The chest of a solar toy robot holds its panel and its head. Positions are (back, up) in mm from the axis of the bar named first; "out" is from the middle.
- Tail link: sprung jaws, 8.4 wide in all, snap on a 3 mm bar from behind.
- Panel: 30 x 25 x 2.5, on two pads of double-sided foam tape, 4 x 16 x 1, which alone hold it down. Two 0.7 mm leads are soldered to its back, 6.2 out, and must not be pulled off.
- Head: 24.8 wide, turns between its supports on 3 mm pins at (29.6, 9.7), which end 16 out. It must hold its angle.
- Two trims press down on the pins. Each has three 2 mm pegs, 2.5 long: 18.6 out at (2.8, 4.6), 17.3 at (25.3, 3.7), 18.6 at (32.8, 2.9).
- The arms swing past at 21.6 out, and the tail lets the chest move 0.4 sideways.
- 200,000 a year.

With 21.6 mm to the swinging arms and 0.4 mm of sideways play, I stop the frame at 21 mm from the middle. It is an ABS tub with two arms behind it, and the head turns in the gap between them.

Panel, head and trims go in from above, so the mould opens that way and the core forms the tub. The pads lie on two rails, cored from below to leave 1.2 mm. Beside the rails stand two ribs that leave 0.6 mm under the panel for a 0.7 mm lead. They clamp the leads, but only lightly, since foam alone holds the panel down. Taken at 1 MPa, its 128 mm² stretched by at most 0.1 mm in 1 mm pull with 13 N, or 6.4 N a lead. With friction of 0.3 on two faces, that holds under 4 N. A harder tug reaches the solder, so a drop of glue must also fix each lead to its rib.

The 3 mm bar spans 8.6 mm between its cheeks, only 0.1 mm a side more than the tail link.

The head's pins lie in open saddles, cut to 2.91 mm for a 3 mm pin. The trims can then press them down, and that friction holds the head. Ribbed sockets take the trims' pegs. Left solid, the arms' ends and the bosses of the front sockets would be up to 4.6 mm thick beside walls of 1.2 mm, so they would sink and cool slowly. I core them from above, where the trims hide it, to walls of about 1.2 mm, and a web ties each front boss to its arm. The posts under the saddles and the arms in front of them stay solid to carry the head. They are up to 3.2 mm thick, so they may still sink a little, and they set the cooling time.

The part in CadQuery (millimetres):

```python
"""Chest frame. A tub for the panel, with two arms that carry the head. Two ribs press the leads against the panel's back.

x runs out from the middle, y back and z up. The axis of the tail link's bar, from which the brief measures, lies at y 15.2, z -9.3.
"""

from math import atan2, cos, radians, tan
import cadquery as cq

DRAFT = 1
WALL = 1.2
GAP = 0.3  # between faces that pass each other
SIDE_PLAY = 0.1
SLIP, GRIP = 0.05, 0.09  # a pressed peg is SLIP smaller than its socket, and GRIP larger than the circle of its crush ribs
BITE, LAND = 0.8, 0.3  # each rib bears only so long and so wide: a thumb seats or frees a peg with about 17 N
RIB_ANGLES = (80, 200, 320)
LEAD = 0.3  # lead-in chamfer
PEG = 2
PEG_LENGTH = 2.5
WIRE = 0.7
TAIL_HALF = 4.2
TAIL_BAR = 3
TAIL_CHEEK = TAIL_HALF + SIDE_PLAY  # from the middle to each cheek beside the tail link
CHEST_HALF = 21
ARMS_HALF = 13
CHEST_BAR = (15.2, -9.3)
LIP_Z = -2.2
TRIM_LINE = [(-3, LIP_Z), (3.5, LIP_Z), (10, -7), (13.5, -5), (23, -4.4), (26.5, LIP_Z), (40, -5.5), (52, -6.8)]
CHEST_KEEL = [(50.5, -8.5), (47, -10.5), (42, -10.3), (38.5, -7.8), (27, -4.8), (24.5, -6.6), (19.5, -12.8), (10, -13), (7, -11.8), (-3, -2.8)]
TRIM_PEGS = [(18.6, 18), (17.3, 40.5), (18.6, 48)]
PANEL = (30, 25, 2.5)
RAIL_X = 10.5
RAIL_Z = -4.6
PAD, PAD_Y = (4, 16, 1), 13.5
PANEL_Z = RAIL_Z + PAD[2]
SOLDER_AT = (6.2, 18)
CLAMP_Y = 13
HEAD_AT, HEAD_PIN, HEAD_DRAG = (44.8, 0.4), 3, 0.09


def sketch(level, corners, inset=0):
    """An outline with rounded corners, drawn in by inset."""
    points = [cq.Vector(c[0], c[1], 0) for c in corners]
    after = points[1:] + points[:1]
    hand = 1 if sum(p.cross(q).z for p, q in zip(points, after)) > 0 else -1
    ways = [(q - p).normalized() for p, q in zip(points, after)]
    bends = []
    for corner, point, come, go in zip(corners, points, ways[-1:] + ways, ways):
        turn = atan2(come.cross(go).z, come.dot(go))
        point = point + cq.Vector(0, 0, hand).cross(come + go) * (inset / (1 + cos(turn)))
        if len(corner) == 2:
            bends.append([point])
            continue
        r = max(corner[2] - (inset if turn * hand > 0 else -inset), 0.2)
        leg, sag = r * tan(abs(turn) / 2), r / cos(turn / 2) - r
        bends.append([point - come * leg, point + (go - come).normalized() * sag, point + go * leg])
    outline = cq.Workplane("XY", origin=(0, 0, level)).moveTo(bends[-1][-1].x, bends[-1][-1].y)
    for bend in bends:
        outline = outline.lineTo(bend[0].x, bend[0].y)
        if len(bend) == 3:
            outline = outline.threePointArc((bend[1].x, bend[1].y), (bend[2].x, bend[2].y))
    return outline.close().val()


def oblong(at, width, height, r=0):
    """A rectangle about a point."""
    ends = [(i * width / 2, j * height / 2) for i, j in ((-1, -1), (1, -1), (1, 1), (-1, 1))]
    return [(at[0] + x, at[1] + y, *([r] if r else [])) for x, y in ends]


def both(half):
    """A whole outline from its half, mirrored in the first coordinate."""
    return list(half) + [(-c[0], *c[1:]) for c in reversed(half)]


def blend(*sections):
    """A loft through sections (level, outline) or (level, outline, inset)."""
    return cq.Workplane(obj=cq.Solid.makeLoft([sketch(*section) for section in sections], True))


def pad(corners, start, end, draft=DRAFT):
    """An extrusion that narrows by its draft from start to end."""
    return blend((start, corners), (end, corners, abs(end - start) * tan(radians(draft))))


def through(corners, reach=60):
    """An outline (y, z) taken straight through the piece."""
    return cq.Workplane("YZ", origin=(-reach, 0, 0)).polyline(corners).close().extrude(2 * reach)


def spun(corners):
    """A revolve of corners (radius, level) about z."""
    return cq.Workplane("YZ").polyline([(-r, z) for r, z in corners]).close().revolve(360, (0, 0, 0), (0, 1, 0))


def socket(d, mouth, tip, end):
    """A hole that guides a peg of diameter d, with three crush ribs that grip it just short of its tip. The hole ends at end."""
    r = (d + SLIP) / 2
    start = tip + LEAD + BITE
    ramp, crest = start + 0.5, (d - GRIP) / 2
    ribs = (
        cq.Workplane("XY", origin=(0, 0, ramp))
        .polarArray(r, RIB_ANGLES[0], 360, len(RIB_ANGLES))
        .rect(1, LAND)
        .extrude(end - 1 - ramp)
        .cut(spun([(0, ramp), (r + 0.05, ramp), (crest, start), (crest, end - 1), (0, end - 1)]))
    )
    return spun([(0, mouth), (r + 0.2, mouth), (r, mouth - 0.2), (r, end), (0, end)]).cut(ribs)


def bar(at, d, half):
    """A round bar across the middle."""
    return (
        cq.Workplane("XZ", origin=(0, *at))
        .moveTo(0, -d / 4)
        .rect(2 * half, d / 2)
        .revolve(360, (0, 0, 0), (1, 0, 0))
    )


def trim_level(y):
    """The height of the joint between frame and trim."""
    (y0, z0), (y1, z1) = next(pair for pair in zip(TRIM_LINE, TRIM_LINE[1:]) if y <= pair[1][0])
    return z0 + (z1 - z0) * (y - y0) / (y1 - y0)


half = CHEST_HALF
gap = both([(TAIL_CHEEK, 11), (TAIL_CHEEK, 26.6), (ARMS_HALF + 0.1, 26.6), (ARMS_HALF + 0.1, 55)])

tub = pad(both([(half - 2, 0.6, 0.5), (half - 1.3, 9), (half - 1.3, 25.2, 0.5)]), LIP_Z + 0.1, -14).intersect(
    through([(-1, 2), (-1, -2.8), (7.6, -10.7), (10.2, -11.8), (18.9, -11.6), (23.7, -5.6), (26, -3.9), (26, 2)])
)
for way in (-1, 1):
    tub = (
        tub.cut(pad(oblong((way * RAIL_X, 14), PAD[0] + 2.2, 30), -14, RAIL_Z))
        .cut(pad(oblong((way * (TAIL_CHEEK + 0.4), 16), 2.2, 34), -14, RAIL_Z - 1.4))
        .cut(pad(oblong((way * SOLDER_AT[0], CLAMP_Y), 3.6, 1.5), -14, PANEL_Z - WIRE + 0.1))
        .cut(pad(oblong((way * half, TRIM_PEGS[0][1]), 9.6, 4.6, 2.2), -14, 0))
        .cut(pad(oblong((way * 17, TRIM_PEGS[0][1] + 4), 1.4, 8), -14, 0))  # a web ties the front socket's boss to the arm
    )

cores = cq.Workplane("XY")  # in the arms' ends, between the sockets and the saddles' posts; the trims hide them
for way in (-1, 1):
    for x, y, width, length in ((18, 44.2, 3.4, 3), (15.3, 48, 1.8, 2.6), (14.9, 42.2, 1, 2)):
        cores = cores.union(pad(oblong((way * x, y), width, length, 0.4), -5, -10))
cores = cores.intersect(through([(41, 0), (41, -8.1), (42.4, -9.1), (46.7, -9.3), (50, -7.4), (50, 0)]))

part = (
    pad(both([(half - 0.8, -1.3, 1), (half, 9), (half, 50.5, 1)]), LIP_Z, -14)
    .intersect(through([TRIM_LINE[0], *TRIM_LINE[-3:], *CHEST_KEEL]))
    .union(
        blend(
            (LIP_Z, both([(half - 0.8, -1.3, 1), (half - 0.45, 3.3), (half - 1.7, 3.3), (half - 1.9, 0.55)])),
            (0.3, both([(half - 1.1, -0.4, 0.7), (half - 1, 0.9), (half - 1.8, 0.9), (half - 1.85, 0.5)])),
        )
    )
    .cut(tub)
    .cut(cores)
    .cut(pad(oblong((0, 25.5), PANEL[0] + 1, 5), 0, PANEL_Z - GAP))
    .cut(blend((-14, gap, -0.06), (CHEST_BAR[1], gap), (1, gap, -0.13)))
    .union(bar(CHEST_BAR, TAIL_BAR, TAIL_CHEEK + 0.7))
)
for way in (-1, 1):
    notch = (
        cq.Workplane("YZ", origin=(way * 15, 0, 0))
        .polyline([(3.5, 1), *TRIM_LINE[1:6], (26.5, 1)])
        .close()
        .extrude(way * (half + 1 - 15))
    )
    part = (
        part.cut(notch)
        .cut(pad(oblong((way * RAIL_X, PAD_Y), PAD[0] - 0.4, PAD[1], 0.46 * (PAD[0] - 0.4)), -14, RAIL_Z - WALL))
        .union(pad(oblong((way * (ARMS_HALF + 1.8), HEAD_AT[0]), 2.8, HEAD_PIN - 0.1), -7, HEAD_AT[1] - 0.6, draft=0.6))
    )
for x, y in TRIM_PEGS:
    level = trim_level(y)
    hole = socket(PEG, level + 0.3, level - PEG_LENGTH, level - 6.9)  # so deep, it cores the front bosses down to a floor of WALL
    for way in (-1, 1):
        part = part.cut(hole.translate((way * x, y, 0)))
part = part.cut(bar(HEAD_AT, HEAD_PIN - HEAD_DRAG, half))

result = part
```
